- Surrounds the emergency stop button on a robot's back. A flat palm, up to 95 mm wide, must strike the button without aiming, and fingers must reach round it to release it.
- The robot may fall or lie on its back. At rest that is 360 N, possibly all on this part; a fall from standing strikes far harder. The button must not be pressed.
- The button has a 16 mm threaded neck and a head 30 mm across. It stands 27 mm above the face that it is clamped to, and its nut clamps this part against the back plate.
- The back plate is flat here. Two M3 screws come through it from inside, 57 mm to the left and right of the button.
- The background of the button must be yellow.
- 40 a year; indoors.

A collar round the button would keep out the floor, but also the palm. Two horns do better: they stand left and right, 104 mm apart, and leave the button open above and below.

They are 33 mm high. The button sits on the guard's 2 mm floor, so its top is at 29 mm, and the horns clear it by 4 mm when the robot lies on a flat floor.

Each horn is 10 mm thick and 28 mm wide at its root, narrowing upward, with 6 mm corners for the hand. If one horn carried all 360 N on its flat tip, about 9 × 10 mm, that would be 4 MPa, little for PA12.

That is the robot at rest. When it falls from standing, its 360 N drop some 0.6 m, which is about 220 J. Crushed by the 4 mm down to the button, at 45 MPa on about 18 × 10 mm each, both horns take up only some 60 J. So the guard as drawn does not protect the button in a fall that lands on it. Wherever the robot can fall, it must hang on a safety line short enough to keep its back off the floor; after any fall, test the button and replace a crushed or cracked guard.

The floor is a 54 mm disc on a 28 mm strip. The disc shows all round the 30 mm head as the yellow ground. The button's nut holds the middle, and an M3 screw in a threaded insert holds each horn.

At 40 a year I print it in nylon powder and paint it yellow.

CAD program (build123d, mm):

```python
"""Stop guard. Open all round the button, for the palm to strike it and the fingers to release it. The horns carry the robot when that lies on its back."""

import math
from build123d import *

STOP_GUARD, GUARD_FLOOR = 54, 2  # the yellow disc behind the stop button
GUARD_GAP, GUARD_HORN = 104, (10, 28, 33)  # a flat hand fits between its two horns, which stand 4 beyond the button
UNDER = (Align.CENTER, Align.CENTER, Align.MAX)
CUT = Mode.SUBTRACT
X, Y, Z = Vector(1, 0, 0), Vector(0, 1, 0), Vector(0, 0, 1)


def spot(origin, z=Z, x=None):
    """A place: z points out of the face."""
    return Location(Plane(origin, x_dir=x or (X if abs(Vector(z).X) < 0.9 else Y), z_dir=z))


def face_of(corners):
    """A polygon. A third number rounds its corner, or chamfers it if negative."""
    points, runs = [Vector(c[0], c[1]) for c in corners], []
    for k, c in enumerate(corners):
        p, size = points[k], c[2] if len(c) > 2 else 0
        back, on = (points[k - 1] - p).normalized(), (points[(k + 1) % len(points)] - p).normalized()
        half = math.radians(back.get_angle(on)) / 2
        reach = size / math.tan(half) if size > 0 else -size
        crown = p + (back + on).normalized() * (size / math.sin(half) - size) if size > 0 else None
        runs.append((p + back * reach, crown, p + on * reach))
    edges = []
    for (a, crown, b), after in zip(runs, runs[1:] + runs[:1]):
        if (a - b).length > 1e-6:
            edges.append(Edge.make_line(a, b) if crown is None else Edge.make_three_point_arc(a, crown, b))
        if (b - after[0]).length > 1e-6:
            edges.append(Edge.make_line(b, after[0]))
    face = Face(Wire(edges))
    return face if face.normal_at().Z > 0 else -face


class Outline(BaseSketchObject):
    """A sketch from its corners."""

    def __init__(self, *corners, mode=Mode.ADD):
        super().__init__(face_of(corners), mode=mode)


def both(half):
    return -half, half


def mirrored(*corners):
    """The corners of a right half, and then those of the left."""
    return [*corners, *[(-c[0], *c[1:]) for c in reversed(corners) if c[0]]]


def drill(places, d, depth):
    with Locations(*places):
        Cylinder(d / 2, depth, align=UNDER, mode=CUT)


def insert_hole(places, d, depth):
    drill(places, d + 1, 4)
    drill(places, d + 0.6, depth)


def guard_screws(at=Location(), z=0.0):
    return [at * spot((x, 0, z), -Z) for x in both((GUARD_GAP + GUARD_HORN[0]) / 2)]


thick, wide, high = GUARD_HORN
with BuildPart() as guard:
    with BuildSketch():
        Circle(STOP_GUARD / 2)
        Rectangle(GUARD_GAP, wide)
        Circle(8.2, mode=CUT)
    extrude(amount=GUARD_FLOOR)
    with BuildSketch(*[Plane.YZ.offset(x) for x in (GUARD_GAP / 2, -GUARD_GAP / 2 - thick)]):
        Outline(*mirrored((wide / 2, 0), (wide / 2 - 4, high, 6)))
    extrude(amount=thick)
    insert_hole(guard_screws(), 3, 7)

result = guard.part
```
